A tilting camera head on a 200 m underwater vehicle has a dry cross tube with its motor inside, and we need the piece that closes the undriven end and carries the head there. Measure outward from the tube's end face. The tube is 64 mm outside and 58 mm in the bore; the motor stops 11 mm inside it, and its lead must leave here through an M10 x 1 penetrator with a 17 mm flange.

A plastic support 15 mm thick begins at 25 mm and has a 12 mm bore in which the head swings through 180°. A 1.5 mm thrust washer, 24 mm across, goes between, with 0.5 mm of play. A camera plate lies 33 mm ahead of the axis, with M4 screws 9 mm above and below it at 11 mm. A cable trough lies 33 mm behind the axis, with one M3 screw at 17.5 mm. Forty are made a year, for sea water at 2 MPa.

One turned piece of 6061-T6 does the sealing and the bearing, so journal and spigot stay concentric. The 57.9 mm spigot enters the tube by 10 mm, with a single O-ring of 2 mm cord; pressure pushes the cap home.

The flange is 72 mm across and 22 mm long. Three flats are milled on it, 33 mm from the axis: one for the camera plate, one for the trough, and one between them as the penetrator's sealing face.

Inside, a 40 mm room runs 15 mm past the tube's end, because the motor leaves no space for its lead to turn. The wall under the penetrator is still 13 mm thick. The floor is 7 mm; even simply supported it sees about 1.24 x 2 x 20² / 7² = 20 MPa.

A 26 mm boss ends at 23 mm, which leaves the washer its 0.5 mm of play. The journal measures 11.92 mm, 0.08 under the bore, and ends 1 mm short of the support's outer face. The whole is anodised black.

The model, in build123d:

```python
"""Idler cap."""

from collections import namedtuple
from build123d import *

SIDES = (-1, 1)  # above and below the axis
PLATE = 15
PITCH = {3: 0.5, 4: 0.7, 5: 0.8, 6: 1}
TUBE_Y = 148
GLAND_THREAD = 10
BLOCK_W = 100
BLOCK_IN = TUBE_Y - BLOCK_W / 2
TILT_BORE = 58
TILT_TUBE_L = 116
FLANGE_D = 72
FLANGE_W = 22
FLAT = 33
JOURNAL = 12
CHEEK_AT, THRUST_T, HEAD_PLAY = BLOCK_IN - PLATE - TILT_TUBE_L / 2, 1.5, 0.5  # a thrust washer at each cheek
BOSS_END = CHEEK_AT - THRUST_T
FLANGE_SCREW_Y, FLANGE_SCREW_Z, HARNESS_SCREW_Y, TILT_GLAND_Y = 69, 9, 75.5, 67
Bore = namedtuple("Bore", "at way d depth tap tap_depth pitch sink ream", defaults=(0, 0, 0, 0, False))
UP = (0, 0, 1)


def tapped(at, way, m, length, through=0, pitch=0):
    pitch = pitch or PITCH[m]
    return Bore(at, way, round(m - pitch, 1), through or length + 2 * pitch, m, length, pitch)


def section(points):
    """Half section of a turned piece from (diameter, z); a third number is the radius of an arc that ends there."""
    with BuildSketch(Plane.XZ, mode=Mode.PRIVATE) as sketch:
        with BuildLine():
            for a, b in zip(points, points[1:] + points[:1]):
                ends = (a[0] / 2, a[1]), (b[0] / 2, b[1])
                RadiusArc(*ends, b[2]) if len(b) > 2 else Line(*ends)
        make_face()
    return sketch.sketch


def drills(bores):
    """What the drills, taps and countersinks take away."""
    tools = []
    for b in bores:
        mouth = [(b.sink, 0), (b.d, (b.sink - b.d) / 2)] if b.sink else [(b.tap, 0), (b.tap, b.tap_depth), (b.d, b.tap_depth)] if b.tap else [(b.d, 0)]
        rest = [(b.d, b.depth)] * (b.depth > b.tap_depth) + [(0, b.depth + 0.3 * b.d)]
        rim = Wire.make_polygon([(d / 2, 0, z) for d, z in [(0, 0)] + mouth + rest])
        tools.append(Solid.revolve(Face(rim), 360, Axis.Z).moved(spot(b.at, b.way)))
    return tools


def spot(at, way=UP, across=None):
    return Plane(at, x_dir=across, z_dir=way).location


def seal_groove(d, z, way):
    """Groove for an O-ring of 2 mm cord that seals in a bore of d; z is its middle."""
    return [(d - 0.1, z - way * 1.4), (d - 3, z - way * 1.4), (d - 3, z + way * 1.4), (d - 0.1, z + way * 1.4)]


TILT_SPIGOT = 10
TILT_SEAL = -5
AXLE_END = CHEEK_AT + PLATE - 1
IDLER_ROOM = 15
TILT_CAP = [(TILT_BORE - 1.3, -TILT_SPIGOT), (TILT_BORE - 0.1, 1 - TILT_SPIGOT)] + seal_groove(TILT_BORE, TILT_SEAL, 1)
TILT_CAP += [(TILT_BORE - 0.1, 0), (FLANGE_D - 1, 0), (FLANGE_D, 0.5), (FLANGE_D, FLANGE_W - 1.5), (FLANGE_D - 3, FLANGE_W), (26, FLANGE_W)]
IDLER_CAP = TILT_CAP + [(26, BOSS_END - HEAD_PLAY), (JOURNAL - 0.08, BOSS_END - HEAD_PLAY), (JOURNAL - 0.08, AXLE_END - 1), (JOURNAL - 2, AXLE_END), (0, AXLE_END), (0, IDLER_ROOM), (40, IDLER_ROOM), (40, -TILT_SPIGOT)]
TILT_CAP_BORES = [tapped((FLAT, s * FLANGE_SCREW_Z, FLANGE_SCREW_Y - TILT_TUBE_L / 2), (-1, 0, 0), 4, 8.5) for s in SIDES]
TILT_CAP_BORES += [tapped((-FLAT, 0, HARNESS_SCREW_Y - TILT_TUBE_L / 2), (1, 0, 0), 3, 7)]
IDLER_CAP_BORES = TILT_CAP_BORES + [tapped((0, FLAT, TILT_GLAND_Y - TILT_TUBE_L / 2), (0, -1, 0), GLAND_THREAD, 14, 14, 1)]
points = IDLER_CAP
across = 2 * FLAT
z0 = -1
z1 = FLANGE_W + 1
bores = IDLER_CAP_BORES
angle = 0
count = 3

with BuildPart() as piece:
    revolve(section(points), Axis.Z)
    with Locations((0, 0, (z0 + z1) / 2)), PolarLocations(across / 2 + 10, count, angle, 180, endpoint=True):
        Box(20, 80, z1 - z0, mode=Mode.SUBTRACT)
    if bores:
        add(drills(bores), mode=Mode.SUBTRACT)

result = piece.part
```
